A belt pulley on one side of a robot's wrist drives a small bevel pinion on the other, through a narrow fixed tube. This shaft joins them. The datum is the pulley's inner face; positive runs toward the pinion.

- Pulley: bore 10 mm, from 0 to -11.4, with a 3 x 3 x 10 mm key centred at -5.5 and an M3 end screw with washer.
- Lip seal for 12 mm at 1.6 to 4.6.
- Two needle bearings without inner rings, for 12 mm, at 5.6 to 15.6 and 37.1 to 47.1.
- Bevel pinion: bore 10 mm, from 48.1 to 61.7, with a 3 mm cross pin at 51.4. Nothing may stand out beyond it.
- Torque 1.6 N m rated, 4.8 N m peak, both ways; about 1,240 rpm.
- Greased; 400 a year.

The needles roll directly on the shaft, so its surface is a bearing track and has to be hard. 16MnCr5 is turned, case-hardened and ground, and its core stays tough at key seat and pin hole.

The middle is 12 mm over 48.1 mm, for needles and seal alike. Both ends step down to 10 mm, and the steps are the shoulders for pulley and pinion. The pulley's end is 11.1 mm long, 0.3 mm shorter than its seat, so the end screw clamps the pulley and doesn't just bottom on the shaft. The pinion's end is 9.98 mm, to slide in, and stops 0.6 mm inside the pinion.

The weakest place is the cross hole. At 4.8 N m the 10 mm section with its 3 mm hole sees about 33 MPa of nominal shear. The pinion's teeth also bend it: 4.8 N m at their mean radius of 8.4 mm is 570 N, 7.8 mm past the hole, which makes up to 92 MPa and reverses with every turn. Together that is about 108 MPa. The notch roughly doubles it, to some 220 MPa, and the core stands about 400 MPa of reversed bending, so the shaft holds. The key seat is 1.8 mm deep.

CAD program (FreeCAD, mm):

```python
"""J6 transfer shaft.

z runs along the shaft toward the pinion; the brief's datum, the pulley's inner face, is at z = -127.1 (PULLEY_SHOULDER).
"""

import FreeCAD as App
import Part
from FreeCAD import Vector

LEAD = 0.2
SLIP = 0.02  # comes off a pilot's diameter
SHIM = 0.5  # the middle of a set of DIN 988 rings, chosen at assembly
PITCH = {3: 0.5}
J6_PINION, J6_WHEEL = (1, 17), (1, 85)  # module, teeth
PINION_AXIS = (-J6_PINION[0] * (J6_PINION[1] + J6_WHEEL[1]) / 2, 0)
NEEDLE_BEARING_BORE = 12  # shaft diameter, inside the needles
QUILL_END = -125.5
J6_PULLEY_SEAT, SHAFT_END_D, SHAFT_KEY, SHAFT_KEY_L, SHAFT_KEY_Y = -138.5, 10, 3, 10, -132.6
FLOAT, THRUST_T = 0.1, 1
PULLEY_SHOULDER = QUILL_END - THRUST_T - FLOAT - SHIM
PINION_BODY_END, PINION_PIN_AT, PINION_PIN_D = 28, 24.7, 3  # levels are from the apex
SHAFT_START = J6_PULLEY_SEAT + 0.3
TRANSFER_SHAFT = [(SHAFT_END_D, PULLEY_SHOULDER), (NEEDLE_BEARING_BORE, PINION_AXIS[0] - PINION_BODY_END),
                  (SHAFT_END_D - SLIP, PINION_AXIS[0] - 15)]  # diameter, end
TAP_D, TAP_DEPTH = 3, 8
KEY_SEAT = SHAFT_END_D / 2 - 1.8


def blank(start, steps):
    """A row of steps, with a lead-in on each outside corner."""
    cylinders, levels = [], [start] + [end for d, end in steps]
    for (d, end), begin in zip(steps, levels):
        cylinders.append(Part.makeCylinder(d / 2, end - begin, Vector(0, 0, begin)))
    shaft = cylinders[0].multiFuse(cylinders[1:]).removeSplitter()

    (first_d, shoulder), (middle_d, middle_end), (last_d, last_end) = steps
    corners = [(first_d / 2, start), (middle_d / 2, shoulder), (middle_d / 2, middle_end), (last_d / 2, last_end)]
    edges = [e for e in shaft.Edges if type(e.Curve) == Part.Circle
             and any(abs(e.Curve.Radius - r) < 1e-4 and abs(e.Curve.Center.z - z) < 1e-4 for r, z in corners)]
    return shaft.makeChamfer(LEAD, edges)


def end_screw():
    """The thread's hole, with the drill's full diameter and point past it."""
    core = TAP_D - PITCH[TAP_D]
    floor = TAP_DEPTH + 2.5 * PITCH[TAP_D]
    thread = Part.makeCylinder(TAP_D / 2, TAP_DEPTH + 1, Vector(0, 0, SHAFT_START - 1))
    drill = Part.makeCylinder(core / 2, floor, Vector(0, 0, SHAFT_START))
    tip = Part.makeCone(core / 2, 0, 0.18 * core, Vector(0, 0, SHAFT_START + floor))
    return thread.multiFuse([drill, tip]).removeSplitter()


def cross_pin():
    level = PINION_AXIS[0] - PINION_PIN_AT
    length = SHAFT_END_D + 2
    return Part.makeCylinder(PINION_PIN_D / 2, length, Vector(-length / 2, 0, level), Vector(1, 0, 0))


def keyway():
    r = SHAFT_KEY / 2
    low = SHAFT_KEY_Y - SHAFT_KEY_L / 2 + r
    high = SHAFT_KEY_Y + SHAFT_KEY_L / 2 - r
    x = -KEY_SEAT
    a, b = Vector(x, r, low), Vector(x, r, high)
    c, d = Vector(x, -r, high), Vector(x, -r, low)
    outline = Part.Wire([
        Part.LineSegment(a, b).toShape(),
        Part.Arc(b, Vector(x, 0, high + r), c).toShape(),
        Part.LineSegment(c, d).toShape(),
        Part.Arc(d, Vector(x, 0, low - r), a).toShape(),
    ])
    return Part.Face(outline).extrude(Vector(-SHAFT_KEY, 0, 0))


part = blank(SHAFT_START, TRANSFER_SHAFT)
for tool in (end_screw(), cross_pin(), keyway()):
    part = part.cut(tool)

result = part.removeSplitter()
Part.show(result)
```
